To loosen seedlings among rice plants, a robot drags thin rakers through the mud, and each has to swing back over a stone and return by itself. One raker hangs from a horizontal rod, 8 mm thick, whose axis is 125 mm above the running surface. The rod has a vertical 2.1 mm hole with an M3 set screw from the side. Raised, the tip should be level with the running surface; by hand it must go down another 16 mm and still be held over the rod's full thickness. Stiff mud pushes the tip back with about 3 N, along the direction of travel. It is always wet, and 60 are used a year.

The 2.1 mm hole calls for 2 mm wire, and the stones call for a spring, so the whole raker is one bent piece of stainless spring wire. It has a straight stem, a coil and a straight leg.

The stem stands 20 mm above the rod's axis when raised. Let down by 16 mm, it still ends flush with the top of the rod.

The coil has three turns of 13 mm mean diameter, with its axis along the rod, so the leg swings in the direction of travel. Its centre is 10 mm below the rod's axis, which just clears the rod, by 0.4 mm. The leg below is 115 mm long.

At 3 N the coil carries 345 N mm and, with 122 mm of wire in it, turns about 16 degrees. At the deepest setting the wire is bent hardest under the rod: 3 × 137 / 0.785 = 520 MPa. Soft wire would stay bent at that, and spring wire returns.

CAD program (CadQuery, mm):

```python
"""Side tine, raised. The origin is the top end of its stem, z up: the rod's axis lies at z = -20, the running surface at z = -145."""

import cadquery as cq

SIDE_ROD_Z = 125
TINE_D = 2
TINE_UP = 20
COIL_R, COIL_TURNS, COIL_PITCH, COIL_DOWN = 6.5, 3, 2.6, 10  # the coil lets a tine swing 50 degrees either way over a stone
TINE_STEM = TINE_UP + COIL_DOWN


def tine_leg(rod_z):
    return rod_z - COIL_DOWN


def tine(rod_z):
    """A stem that slides in the rod, a coil, and the leg that rakes."""
    ends = [cq.Vector(k * COIL_PITCH / 2, k % 2 * 2 * COIL_R, -TINE_STEM) for k in range(2 * COIL_TURNS + 1)]
    edges = [cq.Edge.makeLine(cq.Vector(0, 0, 0), ends[0])]
    for k, (start, end) in enumerate(zip(ends, ends[1:])):
        edges.append(cq.Edge.makeTangentArc(start, cq.Vector(0, 0, 1 if k % 2 else -1), end))
    edges.append(cq.Edge.makeLine(ends[-1], ends[-1] - cq.Vector(0, 0, tine_leg(rod_z))))
    wire = cq.Wire.assembleEdges(edges)
    return cq.Workplane("XY").circle(TINE_D / 2).sweep(wire)


def make_side_tine():
    return tine(SIDE_ROD_Z)


result = make_side_tine()
```
